Two joints of a robot arm have belt pulleys on upright shafts. Gravity and slight misalignment let the belt creep down off the teeth. Design what stops it, for fitting under each pulley: 600 a year.

Datum: pulley axis and the underside of its toothed rim.
- The rim is 94.7 mm across the teeth. The belt's back runs at a radius of 48.6 mm.
- Below the rim is a hub 75 mm across.
- The rim has four M2.5 threads from below, on a radius of 42 mm at 45°, 135°, 225° and 315°. Button heads are 1.4 mm high.
- Fixed screw heads pass 1.6 mm below the rim, at a radius of 47.8 mm. A fixed ring with a bore of 85 mm has its top 3 mm below the rim.
- The surrounding wall has a radius of 51 mm.
- The belt's edge rubs on this part for the life of the arm.

With only 1.6 mm between rim and passing screw heads, a flat ring is the answer. At 1 mm thick it leaves 0.6 mm. Its own button heads hang 2.4 mm below the rim and clear the fixed ring by 0.6 mm as well.

The outside is 98.8 mm. That stands 2 mm over the teeth and 0.8 mm over the belt's back, so the belt cannot climb it, and it stays 1.6 mm off the wall. The bore is 75.4 mm and centres the ring on the hub. Four 2.9 mm holes match the threads.

I use 304 stainless: the belt rubs on it for years, and it needs no coating that could wear off. Laser cutting gives the whole shape in one step. The cut leaves a sharp edge, which would shave the belt, so the rings are tumbled until it is round.

The model, in build123d:

```python
"""Joint flange. z = 0 is its own underside; its top, at z = 1, lies against the underside of the pulley's rim."""

import math
from build123d import *

FINE = (3, 0.8, 0.38, 1.28, [(0, 1.1), (0.83, 0.75), (1.15, 0.35)])  # round teeth, 3M
JOINT_TEETH = 100
FLANGE_T, FLANGE_RIM = 1, 2  # rings under the pulleys of the upright shafts, and how far they stand over the teeth
SHOULDER_D = 75
FLANGE_SCREW_R = 42
CLEAR = {2: 2.4, 2.5: 2.9, 3: 3.4, 4: 4.5, 5: 5.5, 6: 6.6}
CUT = Mode.SUBTRACT


def polar(r, angle):
    return r * math.cos(math.radians(angle)), r * math.sin(math.radians(angle))


def circle_of(r, count, first=0):
    return [polar(r, first + 360 * k / count) for k in range(count)]


def polygon(points):
    return Face(Wire.make_polygon(points))


def turned(profile, points=((0, 0),), on=Plane.XY, mode=Mode.ADD):
    """Revolves the (r, z) profile about an upright axis at each point."""
    body = Solid.revolve(polygon([(r, 0, z) for r, z in profile]), 360, Axis.Z)
    add([on * Pos(*p) * body for p in points], mode=mode)


def boss(points, d, low, high, on=Plane.XY, mode=Mode.ADD):
    turned([(0, low), (d / 2, low), (d / 2, high), (0, high)], points, on, mode)


def drill(points, d, low, high, on=Plane.XY):
    boss(points, d, low, high, on, CUT)


def pitch_r(teeth, belt=FINE):
    return teeth * belt[0] / (2 * math.pi)


def tip_r(teeth, belt=FINE):
    return pitch_r(teeth, belt) - belt[2]


FLANGE_SCREWS = circle_of(FLANGE_SCREW_R, 4, 45)


def flange_ring(hub_d, teeth, screws):
    boss([(0, 0)], 2 * round(tip_r(teeth) + FLANGE_RIM, 1), 0, FLANGE_T)
    drill([(0, 0)], hub_d + 0.4, 0, FLANGE_T)
    drill(screws, CLEAR[2.5], 0, FLANGE_T)


with BuildPart() as ring:
    flange_ring(SHOULDER_D, JOINT_TEETH, FLANGE_SCREWS)

result = ring.part
```
